A fixed cover hides the wiring above the turning motor of a ceiling fan and keeps fingers off the terminals. It slides on a 22 mm rod and rests on a rubber ring, 32 mm across, that grips the rod; measured from the top of that ring, an M4 thread in the rod lies 7.5 mm above, a bolt end reaches 28 mm from the axis 33 mm below, the capacitor and its bracket reach 41 mm from 59 to 87 mm below, and the motor's turning top lies 105 mm below at 60 mm radius. The cover must never touch that top, must lift clear for wiring, and is seen from the room; 100,000 are needed a year.

Live terminals lie inside, so the canopy is injection moulded in flame-retardant ABS, which insulates and needs no paint. It is a bell of about 2 mm wall, 120 mm across the rim and 70 mm near the top. The shape widens downward, clears the capacitor and bracket, and draws straight off its core.

The bell is 103 mm high. With its roof on the rubber ring, the rim ends 101 mm below the ring's top and about 4 mm above the turning motor.

A 12 mm collar guides it on the rod. The bore is 22.5 mm at the top and opens to 22.9 mm below for draft, so the canopy slides up by hand. One M4 screw passes through a 4.5 mm hole in a lug on the collar into the rod's thread; a side core forms that hole. The lug gives the screw head a flat seat 14 mm from the axis.

CAD program (FreeCAD, mm):

```python
"""Lower canopy, upright on the rod's axis: z = 0 is the rim, and the rubber ring's top is at z = 101."""

import math

import FreeCAD as App
import Part
from FreeCAD import Vector

M4 = 4
CLEAR = {M4: 4.5}
ROD_D = 22
LOWER_CANOPY = (60, 52, 103, 103)
CANOPY_END_R, CANOPY_WALL = 35, 2
COLLAR_H, COLLAR_BORE, LUG_R, LUG_W, LUG_Z = 12, ROD_D + 0.5, 14, 9, 5.5


def canopy_body(rim, waist, bell, height, wall=0):
    """A bell that stands on its rim; with wall, the room inside it."""
    start = Vector(rim - 1.1 * wall, 0, 0)
    middle = Vector(waist - 1.1 * wall, 0, bell / 2)
    end = Vector(CANOPY_END_R - 0.6 * wall, 0, bell - wall)
    top, radius = height - wall, 5 - wall

    # rounded shoulder, tangent to the side and the top
    side = Part.Circle(start, middle, end)
    centre, side_r = side.Center, side.Radius
    shoulder_z = top - radius
    shoulder_x = centre.x + math.sqrt((side_r - radius) ** 2 - (shoulder_z - centre.z) ** 2)
    shoulder = Vector(shoulder_x, 0, shoulder_z)
    outward = (shoulder - centre).normalize()
    halfway = (outward + Vector(0, 0, 1)).normalize()

    side_end = shoulder + outward * radius
    shoulder_end = Vector(shoulder_x, 0, top)
    profile = Part.Wire([
        Part.LineSegment(Vector(0, 0, 0), start).toShape(),
        Part.Arc(start, middle, side_end).toShape(),
        Part.Arc(side_end, shoulder + halfway * radius, shoulder_end).toShape(),
        Part.LineSegment(shoulder_end, Vector(0, 0, top)).toShape(),
        Part.LineSegment(Vector(0, 0, top), Vector(0, 0, 0)).toShape(),
    ])
    return Part.Face(profile).revolve(Vector(0, 0, 0), Vector(0, 0, 1), 360)


def make_canopy(rim, waist, bell, height):
    bore, top = COLLAR_BORE / 2, height + COLLAR_H

    # collar and lug of the screw
    lug = Part.Face(Part.makePolygon([
        Vector(0, -LUG_W / 2 - 0.2, height),
        Vector(0, LUG_W / 2 + 0.2, height),
        Vector(0, LUG_W / 2, height + LUG_Z + LUG_W / 2),
        Vector(0, -LUG_W / 2, height + LUG_Z + LUG_W / 2),
        Vector(0, -LUG_W / 2 - 0.2, height),
    ])).extrude(Vector(LUG_R, 0, 0))
    lug = lug.makeFillet(3, [
        edge for edge in lug.Edges
        if edge.BoundBox.ZMin > height + LUG_Z and edge.BoundBox.XLength > LUG_R / 2
    ])
    collar = Part.makeCone(
        bore + CANOPY_WALL + 0.5, bore + CANOPY_WALL, COLLAR_H, Vector(0, 0, height)
    )
    canopy = lug.fuse(collar).fuse(canopy_body(rim, waist, bell, height)).removeSplitter()

    # foot of the collar and lug
    foot = App.BoundBox(
        -LUG_R - 1, -LUG_R - 1, height - 0.1,
        LUG_R + 1, LUG_R + 1, height + 0.1,
    )
    canopy = canopy.makeFillet(0.6, [edge for edge in canopy.Edges if foot.isInside(edge.BoundBox)])

    rod_bore = Part.makeCone(
        bore + 0.2, bore, COLLAR_H + CANOPY_WALL, Vector(0, 0, top - COLLAR_H - CANOPY_WALL)
    )
    screw_hole = Part.makeCylinder(
        CLEAR[M4] / 2, LUG_R, Vector(0, 0, height + LUG_Z), Vector(1, 0, 0)
    )
    return (
        canopy
        .cut(canopy_body(rim, waist, bell, height, CANOPY_WALL))
        .cut(rod_bore)
        .cut(screw_hole)
        .removeSplitter()
    )


result = make_canopy(*LOWER_CANOPY)
Part.show(result)
```
